A 3.7 kg battery, 151 × 98 × 95 mm and within 1 mm on each size, sits low in a buoy's round housing and must stay put when the buoy is knocked at 3 g, which is 110 N along its length or downward. Design the base it stands on.

Take the middle of the base's underside as datum, x along the battery. The base rests on four 14 mm bosses at 96 mm in x and 111 mm in y, and M5 studs clamp it there. The battery lies on two rubber pads, 28 × 90 × 2 mm, centred at x = ±50 mm. A hold-down strap is screwed on with M4 at y = ±64 mm, its feet ending at ±73 mm. The housing's wall is 100 mm from the axis, and a 3 mm sensor lead rises at x = 84 mm, y = 0. The base is lowered in past four lugs on the wall, 16 mm wide, which reach in to 86 mm from the axis at 45°, 120°, 225° and 315° from x. 200 are made a year.

Lengthwise knocks need a stop at each end, so the tray is a 2 mm aluminium sheet with two lips folded up, laser-cut and bent. The lips are 74 mm wide and 12 mm high and overlap the battery by 8 mm. They leave 0.8 mm at each end, enough for its largest size. Pushed at the tip, a lip sees 110 × 10 / (74 × 2² / 6) = 22 MPa.

Between y = ±40 mm nothing of the sheet remains beyond the lips, so the sensor lead rises 4 mm clear of one. Relief slots 3 mm wide at the ends of each fold keep the bend from tearing the floor.

The outline widens to y = ±77 mm in the middle, under the strap's feet. There, 5.4 mm holes take pressed-in M4 nuts, because a 2 mm sheet is too thin for a good thread. The pads lie almost in line with the bosses, so a downward knock bends the floor little.

The part in FreeCAD (millimetres):

```python
"""Battery tray."""

import math

import FreeCAD as App
import Part
from FreeCAD import Vector

CLEAR_M5 = 5.5
SHEET_T, SHEET_BEND, SHEET_CORNER = 2, 2, 4
SHELF_END = (85, 46)
SHELF_SIDE = (20, 77)
POSTS = (96, 111)
BATTERY = (151, 98, 95)
BATTERY_PLAY = 0.8
LIP_W, LIP_H, LIP_RELIEF = 74, 12, 3
STRAP_SCREWS = 128
CLINCH_M4_HOLE = 5.4
LIP_X = BATTERY[0] / 2 + BATTERY_PLAY
BEND_X = LIP_X - SHEET_BEND


def corners(pitch, centre=(0, 0)):
    """The four points of a rectangular pattern."""
    return [(centre[0] + i * pitch[0] / 2, centre[1] + j * pitch[1] / 2) for i in (-1, 1) for j in (-1, 1)]


def shelf():
    """The outline that passes between the housing's lugs."""
    quarter = [SHELF_END, SHELF_SIDE]
    half = [*quarter, *[(-x, y) for x, y in reversed(quarter)]]
    points = [Vector(x, y, 0) for x, y in [*half, *[(-x, -y) for x, y in half]]]
    sheet = Part.Face(Part.makePolygon(points + points[:1])).extrude(Vector(0, 0, SHEET_T))
    upright = [e for e in sheet.Edges if e.BoundBox.ZLength > SHEET_T / 2]
    sheet = sheet.makeFillet(SHEET_CORNER, upright)
    return sheet.cut([Part.makeCylinder(CLEAR_M5 / 2, SHEET_T, Vector(x, y, 0)) for x, y in corners(POSTS)])


def lip_cutout():
    """The room around one lip, with a round-ended relief at each end of its bend."""
    r = LIP_RELIEF / 2
    x = BEND_X - LIP_RELIEF + r
    far = 2 * SHELF_END[0] - BEND_X
    inner, middle, outer = LIP_W / 2, LIP_W / 2 + r, LIP_W / 2 + LIP_RELIEF
    outside = Part.makePolygon([Vector(x, -outer, 0), Vector(far, -outer, 0), Vector(far, outer, 0), Vector(x, outer, 0)])
    inside = Part.makePolygon([Vector(x, inner, 0), Vector(BEND_X, inner, 0), Vector(BEND_X, -inner, 0), Vector(x, -inner, 0)])
    top = Part.Arc(Vector(x, outer, 0), Vector(x - r, middle, 0), Vector(x, inner, 0)).toShape()
    bottom = Part.Arc(Vector(x, -inner, 0), Vector(x - r, -middle, 0), Vector(x, -outer, 0)).toShape()
    wire = Part.Wire([*outside.Edges, top, *inside.Edges, bottom])
    return Part.Face(wire).extrude(Vector(0, 0, SHEET_T))


def tray_floor():
    """The tray's floor, up to where its two lips begin to bend."""
    cutout = lip_cutout()
    cuts = [cutout, cutout.rotated(Vector(0, 0, 0), Vector(0, 0, 1), 180)]
    for y in (-STRAP_SCREWS / 2, STRAP_SCREWS / 2):
        cuts.append(Part.makeCylinder(CLINCH_M4_HOLE / 2, SHEET_T, Vector(0, y, 0)))
    return shelf().cut(cuts)


def bent_lip():
    """The lip at +x, from the start of its bend."""
    x, t, y = LIP_X, SHEET_T, -LIP_W / 2
    bend_z = t + SHEET_BEND

    def bend(radius):
        """The point halfway round the bend."""
        d = radius * math.sqrt(0.5)
        return Vector(BEND_X + d, y, bend_z - d)

    start, end = Vector(BEND_X, y, 0), Vector(BEND_X, y, t)
    inner, outer = Vector(x, y, bend_z), Vector(x + t, y, bend_z)
    upright = Part.makePolygon([inner, Vector(x, y, LIP_H), Vector(x + t, y, LIP_H), outer])
    section = Part.Wire([
        Part.LineSegment(start, end).toShape(),
        Part.Arc(end, bend(SHEET_BEND), inner).toShape(),
        *upright.Edges,
        Part.Arc(outer, bend(SHEET_BEND + t), start).toShape(),
    ])
    return Part.Face(section).extrude(Vector(0, LIP_W, 0))


lip = bent_lip()
part = tray_floor().fuse([lip, lip.rotated(Vector(0, 0, 0), Vector(0, 0, 1), 180)])

result = part.removeSplitter()
Part.show(result)
```
